We need 500 covers a year for the drive end of a vane vacuum pump, each closing a 250 mm bore and carrying the ball bearing that locates the rotor. Seen from outside, with angles counter-clockwise from level about the bore's axis, the body offers six M10 holes on a 290 mm circle from 7°, an oil supply at radius 141, 165°, and an oil return at radius 149, 115°; a 55 mm shaft comes out 26 mm off centre at 150°, through a 55 x 72 x 7 mm lip seal and an 85 x 30.2 mm bearing 15 mm from the inner face, which a retainer with four M8 screws on a 114 mm circle clamps. The bearing brings up to 5.9 kN, its oil must stand to the top, the rotor's 0.12 mm gap is set by shifting the cover, and the pulley's rim starts 31 mm from the inner face.

Seal and bearing share the shaft's axis, so their seats, 72 and 85 mm, are bored in one holding in the hub of a grey iron casting. The hub ends 42 mm from the inner face. The bearing then stands 3.2 mm proud, and the retainer can clamp it.

Between seal and bearing 5 mm stay free for oil. The supply enters there level with the shaft, and the return leaves 36 mm above the shaft's centre, so the bearing's room fills before oil flows on. Both drillings run 12.5 mm behind the inner face. The web is only 12 mm thick, so each has its own round rib of 22 mm.

Four thinner ribs help to carry the bearing's load to the 21 mm rim. The bolt heads are let in by 1 mm and end 4.6 mm short of the pulley.

Bolt holes of 11 mm let the cover shift by 0.5 mm. Two 8 mm dowels, reamed together with the body, then keep the rotor's gap.

The part in CadQuery (millimetres):

```python
"""High cover."""

from math import cos, radians, sin, sqrt, tan
import cadquery as cq

SPOT_FACE = 1
BORE_D, ROTOR_D = 250, 198
OFFSET, SEAL_ANGLE = (BORE_D - ROTOR_D) / 2, 150
DOWEL_D = 8
RETURN_ANGLE = 115
RETAINER_TAP = (8, 17)
END_D, END_T, END_WEB, END_RECESS_D = 320, 21, 12, 242
HUB_D, LOW_HUB_H, HIGH_HUB_H = 146, 47, 42
RIB_T, RIB_ANGLES = 9, (0, 90, 180, 270)
END_PCD, END_BOLT_START, BOLT_SEAT_D = 290, 7, 22
DOWEL_START, JACK_START, JACK_D = 31, 20, 8
OIL_ANGLE, OIL_RIB_T = 165, 22
HIGH_OIL_WAYS = (OIL_ANGLE, RETURN_ANGLE)
GALLERY_R = {OIL_ANGLE: 141, RETURN_ANGLE: 149}  # where each way meets its gallery
OIL_D, OIL_TIP_D, OIL_DEPTH = 5, 4, 12.5
OIL_STEP, OIL_END = 102, 50  # radii at which the oil way narrows and ends
OIL_PLUG_D = 6
OIL_PLUG_DEPTH = 8.5
FEED_D = 3
BEARING_AT = 15  # from a cover's inner face
FRONT_BEARING = (45, 85, 30.2, 59.4)  # 3209, which locates the rotor within 0.02: bore, outside, width, inner ring
LIP_BORE = 55
LIP_D = 72
INNER_LIP_AT = 3
SHAFT_HOLE_D = LIP_BORE + 0.5
LEAD_IN = 1.5
RETAINER_PCD, RETAINER_START = 114, 30
COVER_RING = (258, 3.55)
GROOVE_SHARE = 0.75
PITCH = {4: 0.7, 5: 0.8, 6: 1, 8: 1.25, 10: 1.5, 12: 1.75}
CLEARANCE = {5: 5.5, 6: 6.6, 8: 9, 10: 11}


def polar(r, angle, centre=(0, 0)):
    return centre[0] + r * cos(radians(angle)), centre[1] + r * sin(radians(angle))


def circle_of(d, count, start=0, centre=(0, 0)):
    return [polar(d / 2, start + k * 360 / count, centre) for k in range(count)]


HUB = polar(OFFSET, SEAL_ANGLE)
GALLERIES = {angle: polar(r, angle) for angle, r in GALLERY_R.items()}
END_BOLTS = circle_of(END_PCD, 6, END_BOLT_START)
END_DOWELS, END_JACKS = circle_of(END_PCD, 2, DOWEL_START), circle_of(END_PCD, 2, JACK_START)
RETAINER_SCREWS = circle_of(RETAINER_PCD, 4, RETAINER_START, HUB)


def outline(corners):
    """A polygon; a third number rounds its corner."""
    points = [corner[:2] for corner in corners]
    sketch = cq.Sketch().polygon([*points, points[0]])
    for corner in corners:
        if len(corner) == 3:
            nearest = cq.NearestToPointSelector((*corner[:2], 0))
            sketch = sketch.reset().vertices(nearest).fillet(corner[2])
    return sketch.reset()


def mirrored(half):
    """The corners of an outline that is symmetric about its second axis."""
    return half + [(-u, *rest) for u, *rest in reversed(half)]


def inside_corners(part):
    """The sharp inside edges of a casting."""
    solid = part.solids().val()

    def is_sharp_inside(edge):
        middle = edge.positionAt(0.5)
        normals = [face.normalAt(middle) for face in edge.ancestors(solid, "Face").Faces()]
        if len(normals) != 2:
            return False
        a, b = normals
        return a.cross(b).Length > 0.5 and solid.isInside(middle + (a - b) * 0.01)

    return part.edges().filter(is_sharp_inside)


def rod(d, z0, z1, at=((0, 0),)):
    return cq.Workplane("XY", origin=(0, 0, z0)).pushPoints(at).circle(d / 2).extrude(z1 - z0)


def tap_drill(d):
    return round(d - PITCH[d] + 0.001, 1)


def tap(d, depth, at, z):
    """Blind tapped holes from the height z, drilled three pitches deeper than the thread."""
    return rod(d, z, z - depth, at).union(rod(tap_drill(d), z, z - depth - 3 * PITCH[d], at))


def turned(profile, centre=(0, 0)):
    """A profile of (radius, height) revolved about a vertical axis."""
    return cq.Workplane("XZ", origin=(*centre, 0)).placeSketch(outline(profile)).revolve(360, (0, 0, 0), (0, 1, 0))


def lead_in(r, z):
    """The chamfer of 30 degrees at the upper mouth of a bore."""
    return [(r, z - LEAD_IN), (r + LEAD_IN * tan(radians(30)), z)]


def groove_for(bore, cord):
    """The two radii and the depth of a face groove that squeezes an O-ring by a quarter."""
    return bore / 2 - 0.1, bore / 2 + round(1.35 * cord, 1), GROOVE_SHARE * cord


def ring_groove(bore, cord):
    inner, outer, depth = groove_for(bore, cord)
    return cq.Workplane("XY").circle(outer).circle(inner).extrude(depth)


def cover_rib(angle, thickness):
    """A rib that falls from the hub to the rim, with a round back and a filleted root."""
    turn, end, root, half = radians(angle - SEAL_ANGLE), END_RECESS_D / 2 + 3, END_WEB - 0.1, thickness / 2
    start = OFFSET * cos(turn) + sqrt((HUB_D / 2) ** 2 - (OFFSET * sin(turn)) ** 2) - 3
    high, low = LOW_HUB_H - 0.5, END_T - 1
    flank = [(half + 5, 1), (half + 5, root), (half + 0.4, root, 2.5), (half - 0.8, LOW_HUB_H)]
    side = [(start - 4, 1), (end, 1), (end, low), (start, high), (start - 4, LOW_HUB_H - 16)]
    return (
        cq.Workplane("YZ", origin=(start - 8, 0, 0))
        .placeSketch(outline(mirrored(flank)))
        .extrude(end + 5 - (start - 8))
        .intersect(cq.Workplane("XZ").polyline(side).close().extrude(thickness, both=True))
        .edges()
        .filter(lambda edge: abs(edge.Center().z - (high + low) / 2) < 0.01)
        .fillet(half - 1.5)
        .rotate((0, 0, 0), (0, 0, 1), angle)
    )


def cover_casting(oil_ways):
    """An end cover: a rim, an eccentric hub, four thin ribs, and a round one for each oil way."""
    r, recess, hub = END_D / 2, END_RECESS_D / 2, HUB_D / 2
    cover = turned([(0, 0), (r + 0.3, 0), (r - 0.3, END_T, 2.5), (recess + 0.5, END_T, 2), (recess - 0.5, END_WEB, 4), (0, END_WEB)])
    cover = cover.union(
        turned([(0, END_WEB - 1), (hub + 8, END_WEB - 1), (hub + 8, END_WEB), (hub + 1.5, END_WEB, 4), (hub, LOW_HUB_H, 2.5), (0, LOW_HUB_H)], HUB)
    )
    for angle in RIB_ANGLES:
        cover = cover.union(cover_rib(angle, RIB_T))
    for angle in oil_ways:
        cover = cover.union(cover_rib(angle, OIL_RIB_T))
    return inside_corners(cover).fillet(1.5)


def oil_way(angle):
    """A stepped hole drilled inwards from the rim, with the seat of its plug."""
    profile = [
        (OIL_END, 0),
        (OIL_END, OIL_TIP_D / 2),
        (OIL_STEP - 0.3, OIL_TIP_D / 2),
        (OIL_STEP, OIL_D / 2),
        (END_D / 2, OIL_D / 2),
        (END_D / 2, 0),
    ]
    plug = (
        cq.Workplane("YZ", origin=(END_D / 2 - OIL_PLUG_DEPTH, 0, OIL_DEPTH))
        .circle(OIL_PLUG_D / 2)
        .extrude(OIL_PLUG_DEPTH + 1)
    )
    return (
        cq.Workplane("XZ", origin=(0, 0, OIL_DEPTH))
        .polyline(profile)
        .close()
        .revolve(360, (0, 0, 0), (1, 0, 0))
        .union(plug)
        .rotate((0, 0, 0), (0, 0, 1), angle)
    )


def end_cover(oil_ways):
    """The ground face lies on z = 0."""
    cover = cover_casting(oil_ways)
    for angle in oil_ways:
        cover = cover.cut(oil_way(angle)).cut(rod(FEED_D, 0, OIL_DEPTH, [GALLERIES[angle]]))
    return (
        cover.cut(ring_groove(*COVER_RING))
        .cut(rod(CLEARANCE[10], 0, END_T, END_BOLTS))
        .cut(rod(BOLT_SEAT_D, END_T - SPOT_FACE, END_T, END_BOLTS))
        .cut(rod(DOWEL_D, 0, END_T, END_DOWELS))
        .cut(rod(JACK_D, 0, END_T, END_JACKS))  # tapped, for jacking screws
    )


def high_cover_bore():
    """The shaft hole and the seats of lip seal and bearing"""
    r = FRONT_BEARING[1] / 2
    return [(SHAFT_HOLE_D / 2, INNER_LIP_AT), (LIP_D / 2, INNER_LIP_AT), *lead_in(LIP_D / 2, BEARING_AT), (r, BEARING_AT), *lead_in(r, HIGH_HUB_H)]


cover = (
    end_cover(HIGH_OIL_WAYS)
    .cut(rod(2 * END_D, HIGH_HUB_H, LOW_HUB_H + 10))
    .cut(turned([(0, 0), (SHAFT_HOLE_D / 2, 0), *high_cover_bore(), (0, HIGH_HUB_H)], HUB))
    .cut(tap(*RETAINER_TAP, RETAINER_SCREWS, HIGH_HUB_H))
)

result = cover
```
